Thirty robots a year need a panel that closes the left side of the body between the wheel arch, which spans both left wheels, and a sunken deck. Positions are from the robot's centreline (x), midway between the axles (y, rearward) and the ground (z). Below, it laps a flange whose outer face is at x 386 and ends at z 330; a side skirt of 3 mm 6061, screwed to the same flange, starts at z 323.5 and runs down. Inboard, it meets the deck's edge at x 285, z 338 to 340. The tail wall stands at y 536 and the deck's front wall at y 5 to 7. The roof panel's edge is at x 309, z 430, from y -21 to 5. The nose panel's edge runs from (386, -255, 338) by (341, -238, 392) to (309, -21, 430). Below that edge, from z 338 down to 324, the panel meets the end of the nose's corner wall at x 386, y -255. All neighbours but the skirt are 2 mm 5052 sheet, and every joint with them must keep out rain.

Most of the work here is in watertight seams, so I make the panel from one sheet. Four separate strips would add three long welds.

It is 2 mm 5052-H32, like the sheets it is welded to, so the edges match and weld well. From the bottom, a 14 mm hem laps the wheel arch's flange. A 40° bend starts the sloping side, which rises 92 mm while it leans in 77 mm. A 50° bend leads to a level ledge 22 mm wide, and a 90° bend to a wall that drops 92 mm to the deck. All inner radii are 2 mm.

The hem's seam can only be welded from outside, along its lower edge, and a 2 mm fillet there reaches down to z 322. A skirt that starts at z 323.5 overlaps it by 1.5 mm, and the hem can't be shorter, as it has to meet the end of the nose's corner wall down to z 324. So I ask the skirt's designer to lower its top edge by 2.5 mm, to z 321, which leaves the weld 1 mm clear. The skirt's screws can stay at z 313, 8 mm below that edge.

The slope runs forward to the nose panel's edge. The ledge and the deck's wall begin only at y 7, behind the deck's front wall. Laser cutting gives the slanted front edge at no extra cost, and at 30 a year no form tool is needed.

The part in build123d (millimetres):

```python
"""Left shoulder."""

import math
from build123d import *

SKIN = 2
SIDE_X = 386
SHOULDER_X = 309
WELL_X = 287
LIP_X = 149
LIP_Y = -445
SWEEP = 0.8
HEM_Z = 324
BAND_Z = 338
TOP_Z = 430
CHEEK_Z = 392
CHEEK_SLOPE = 1.3
SHOULDER_Y = -21
BULKHEAD_Y = 5
TAIL_Y = 536
DECK_Z = 338


def diagonal(x, z, inset=0.0):
    """The point on the swept plane of the nose's corner, or inset behind it."""
    return Vector(x, LIP_Y + SWEEP * (x - LIP_X) + inset * math.hypot(1, SWEEP), z)


BAND_OUTER = diagonal(SIDE_X, BAND_Z)
CREASE_OUTER = diagonal(SIDE_X - (SIDE_X - SHOULDER_X) * (CHEEK_Z - BAND_Z) / (TOP_Z - BAND_Z), CHEEK_Z, (CHEEK_Z - BAND_Z) / CHEEK_SLOPE)
SHOULDER = Vector(SHOULDER_X, SHOULDER_Y, TOP_Z)
X = Vector(1, 0, 0)


def shared_edge(first, second):
    """A point on the edge that two panels share, its direction, and the way from it into each."""
    def edges(points):
        normal = sum((a.cross(b) for a, b in zip(points, points[1:] + points[:1])), Vector()).normalized()
        return [(a, b, normal.cross(b - a).normalized()) for a, b in zip(points, points[1:] + points[:1])]

    for a, b, into_first in edges(first):
        along = (b - a).normalized()
        for c, d, into_second in edges(second):
            low, high = sorted((point - a).dot(along) for point in (c, d))
            if all((point - a).cross(along).length < 1e-3 for point in (c, d)) and min(high, (b - a).length) - max(low, 0) > 1:
                return a, along, into_first, into_second


def fold(thickness, outward, *panels, radius=None):
    """Sheet metal from flat panels, each bent from an earlier one along their shared edge. The metal lies on the outward side of the first."""
    radius = radius or thickness
    panels = [[Vector(corner) for corner in panel] for panel in panels]
    faces = [Face(Wire.make_polygon(panel)) for panel in panels]
    normals, bends, solids = [faces[0].normal_at() * math.copysign(1, faces[0].normal_at().dot(outward))], [], []
    for child in range(1, len(panels)):
        parent, (point, along, back, on) = next((i, edge) for i in reversed(range(child)) if (edge := shared_edge(panels[i], panels[child])))
        angle, pivot = (-back).get_angle(on), on.cross(back).normalized()
        reach = radius + thickness if on.dot(normals[parent]) > 0 else -radius
        setback = abs(reach) * math.tan(math.radians(angle / 2))
        normals.append(normals[parent].rotate(Axis((0, 0, 0), pivot), angle))
        for i, way in ((parent, back), (child, on)):
            faces[i] = faces[i].split(Plane(point + way * setback, z_dir=way), Keep.TOP)
        bends.append((parent, child, point + back * setback, point + on * setback, along, pivot, angle, reach))
    for parent, child, start, end, along, pivot, angle, reach in bends:
        spans = [[(Vector(v) - line).dot(along) for v in faces[i].vertices() if (Vector(v) - line).cross(along).length < 1e-3] for i, line in ((parent, start), (child, end))]
        a, b, across = start + along * max(map(min, spans)), start + along * min(map(max, spans)), normals[parent] * thickness
        solids.append(Solid.revolve(Face(Wire.make_polygon([a, b, b + across, a + across])), angle, Axis(start + normals[parent] * reach, pivot)))
    add(solids + [Solid.extrude(face, normal * thickness) for face, normal in zip(faces, normals)])


def handed(shape, side):
    """The left piece, or its mirror image for the right."""
    with BuildPart() as part:
        add(shape)
        if side < 0:
            mirror(about=Plane.YZ, mode=Mode.REPLACE)
    return part.part


side = 1

start = BULKHEAD_Y + SKIN
with BuildPart() as part:
    fold(SKIN, X, [BAND_OUTER, (SIDE_X, TAIL_Y, BAND_Z), (SHOULDER_X, TAIL_Y, TOP_Z), SHOULDER, CREASE_OUTER],
         [BAND_OUTER, (SIDE_X, TAIL_Y, BAND_Z), (SIDE_X, TAIL_Y, HEM_Z), (SIDE_X, BAND_OUTER.Y, HEM_Z)],
         [(SHOULDER_X, start, TOP_Z), (SHOULDER_X, TAIL_Y, TOP_Z), (WELL_X, TAIL_Y, TOP_Z), (WELL_X, start, TOP_Z)],
         [(WELL_X, start, TOP_Z), (WELL_X, TAIL_Y, TOP_Z), (WELL_X, TAIL_Y, DECK_Z), (WELL_X, start, DECK_Z)])

result = handed(part.part, side)
```
